A camera pod hangs on each end of a robot's tilt shaft. The hub fixes pod to shaft and carries the pin that limits the tilt. z is along the shaft, away from the head, from the inner face of the pod's wall.

- Pod wall: z −2.5 to 0, with a 15 mm hole and four countersunk M3 screws on a 17.5 mm radius, 90° apart, 45° off the vertical. It also has two 4.5 mm holes on a 17 mm radius, 22.5° before and behind the lowest point; the stop's dowel passes through the rear one.
- Shaft: 12 mm, ending at z 8, with a flat 0.5 mm deep at z 4 that faces the pod's open back; tools reach in only from there.
- Shaft bearing: inner ring 14.9 mm outside, its face at z −4.5, flush with the head's side.
- Stop: a 4 × 16 mm dowel on a 17 mm radius, 22.5° behind the lowest point, running in a groove in the head's side.
- Torque: 1.8 N m at most.
- 300 a year; one design for left and right.

The hub is a disc with a short boss, turned from 6061 bar and then tapped and reamed in a jig.

The boss, 14.8 mm in diameter, passes through the pod's wall and ends on the bearing's inner ring. It touches nothing that stands still, and it keeps the pod's wall 2 mm off the head's side.

The disc is 42 mm across, to take the M3 threads on their radius, and 8 mm thick. That gives the pressed dowel 8 mm of grip, while its other end reaches 3.5 mm into the head's groove. At a stop the pin sees 1.8/0.017 = 106 N. Its hole is reamed to 3.98 mm, so the dowel sits tight.

An M4 thread runs in radially at z 4, for a set screw on the shaft's flat, driven through the open back. Turned round for the other side, the hub needs its pin on the mirrored spot. So it has two pin holes, 67.5° either side of that thread, and each hub uses one.

The model, in FreeCAD:

```python
"""Pod hub."""

import math
import FreeCAD as App
import Part
from FreeCAD import Vector

DOWEL_FIT = 0.02  # the hole of a pressed dowel pin, ISO 2338 m6, is reamed that much under size
SIDES = (-1, 1)  # left, right
HEAD_HALF = 43
SHAFT_D = 12
POD_Y = 81
POD_SIZE = (80, 72, 86)
POD_WALL = 2.5
POD_HUB_D, POD_HUB_T, POD_HUB_RING, POD_HUB_SET, POD_HUB_HOLE = 42, 8, (4, 17.5, 45), 4, 15
TILT_RANGE = (-45, 90)
TILT_PIN = (4, 16)
TILT_PIN_R = 17
TILT_PIN_HOLE = TILT_PIN[0] - DOWEL_FIT


def polar(r, degrees):
    return r * math.cos(math.radians(degrees)), r * math.sin(math.radians(degrees))


def bores(places, d, depth):
    """Holes that start at each place and run up its z axis."""
    return [Part.makeCylinder(d / 2, depth, Vector(x, y, 0)) for x, y in places]


def ring_of(pattern):
    """Places on a circle about z."""
    count, r, start = pattern
    return [polar(r, start + 360 * k / count) for k in range(count)]


def section(points):
    """Half the section of a round piece from (radius, z) points."""
    corners = [Vector(r, 0, z) for r, z in points]
    return Part.Face(Part.makePolygon(corners + corners[:1]))


POD_INSIDE = POD_WALL - POD_SIZE[1] / 2  # inner face of the wall toward the head, from the pod's middle
TILT_PIN_OFF = sum(TILT_RANGE) / 2  # the pin stands that far behind the lowest point; each pod and hub has a second hole, for the other side
HUB_PIN_HOLES = [polar(TILT_PIN_R, 180 + side * (90 - TILT_PIN_OFF)) for side in SIDES]

boss = POD_Y + POD_INSIDE - HEAD_HALF
hub = section([
    (SHAFT_D / 2, -boss + 0.3),
    (SHAFT_D / 2 + 0.3, -boss),
    (POD_HUB_HOLE / 2 - 0.1, -boss),
    (POD_HUB_HOLE / 2 - 0.1, 0),
    (POD_HUB_D / 2, 0),
    (POD_HUB_D / 2, POD_HUB_T - 0.5),
    (POD_HUB_D / 2 - 0.5, POD_HUB_T),
    (SHAFT_D / 2, POD_HUB_T),
]).revolve(Vector(0, 0, 0), Vector(0, 0, 1), 360)

holes = bores(ring_of(POD_HUB_RING), 3, POD_HUB_T)
# the set screw looks to the pod's open back; so the left hub is turned half round
holes.append(Part.makeCylinder(4 / 2, POD_HUB_D, Vector(0, 0, POD_HUB_SET), Vector(-1, 0, 0)))
holes += bores(HUB_PIN_HOLES, TILT_PIN_HOLE, POD_HUB_T)

result = hub.cut(holes)
Part.show(result)
```
